- Purpose: keeps a soft lithium pouch cell from rattling in its bay in a flying toy, and leaves it room to swell with age.
- Datum: the middle of the bay's roof; sizes run across and along the car.
- The bay is 9 mm high with its door shut. The cell is 8 mm thick, 25 mm wide and 44.5 mm long, and lies on the door.
- The roof is 26.8 mm wide. Air windows leave only a solid strip 8.4 mm long across its middle.
- The cell is taken out for every charge, and the part must stay behind in the bay.
- It must not dent the pouch. Cell mass 15 g; falls from 0.85 m; the cell gets warm in flight.
- Yearly need: 100,000.

The gap over the cell is 9 - 8 = 1 mm, and it closes as the pouch ages, so the filler has to be soft and springy. Foam 1.5 mm thick is squeezed by a third when the door shuts. That holds a new cell still, and lets an old one swell into the rest. A moulded rib would press on one line of the pouch and give no way.

The pad is 8 mm long, to fit the 8.4 mm strip between the windows without covering them. Across the car it is 20 mm, inside the cell's 25 mm, so it presses on the flat of the pouch and not on its edges.

It is die cut from self-adhesive strip and stuck to the roof, where it stays when the cell comes out. The cell goes in from below, and can rub on the pad a little as the door slides shut. Corners rounded to 0.8 mm are less likely to peel then.

CAD program (CadQuery, mm):

```python
"""Battery pad. z = 0 is its lower face, against the cell; its upper face, z = PAD_T, sticks to the bay's roof."""

import cadquery as cq

PAD_W, PAD_L, PAD_T, PAD_ROUND = 20, 8, 1.5, 0.8  # foam under the bay's roof, which the cell squeezes by a third

pad = (
    cq.Workplane("XY")
    .rect(PAD_W, PAD_L)
    .extrude(PAD_T)
    .edges("|Z")
    .fillet(PAD_ROUND)
)

result = pad
```
